Please design the side padding for a knee cup on a standing wheelchair. The cup has two upright steel flanks, 100 mm apart inside, and each needs a pad on its inner face. The flank is a flat oval, 82 mm wide and 164 mm high, of 3 mm sheet with cut edges.

The knee has to fit between two pads with at least 65 mm left. A child who sags sideways leans on one pad with about 150 N, often for an hour, in shorts or bare-legged. Staff wipe the pads between children. There are two cups a chair and 150 chairs a year, so 600 pads.

Bare legs, long contact and wiping ask for a soft part with a closed surface. Integral-skin foam from a shut mould gives both in one shot, with no cover to sew. One mould serves all 600, because the oval is symmetrical and fits either flank.

The pad is 92 x 180 mm, so it reaches 5 mm past the steel at the sides and 8 mm at the ends. The child's leg then meets foam before it meets a cut edge. At 14 mm thick, two pads leave 100 - 28 = 72 mm for the knee.

The back is flat for gluing to the flank. The sides have 2 degrees of draft to leave the mould, and the front edge is rounded at 8 mm, so a leg sliding in doesn't catch.

The model, in CadQuery:

```python
"""Knee pad."""

import cadquery as cq


def oval(wide, high):
    """An oval of four arcs, upright, with half axes wide and high."""
    end = 0.8 * wide**2 / high + 0.2 * wide
    flank = ((high - end) ** 2 + wide**2 - end**2) / (2 * (wide - end))
    way = cq.Vector(flank - wide, high - end).normalized()
    x, y = way.x * end, high - end + way.y * end
    return (
        cq.Workplane("XY")
        .moveTo(x, -y)
        .threePointArc((wide, 0), (x, y))
        .threePointArc((0, high), (-x, y))
        .threePointArc((-wide, 0), (-x, -y))
        .threePointArc((0, -high), (x, -y))
        .close()
    )


thick = 14
edge = 8

result = oval(46, 90).extrude(thick, taper=2).faces(">Z").edges().fillet(edge)
```
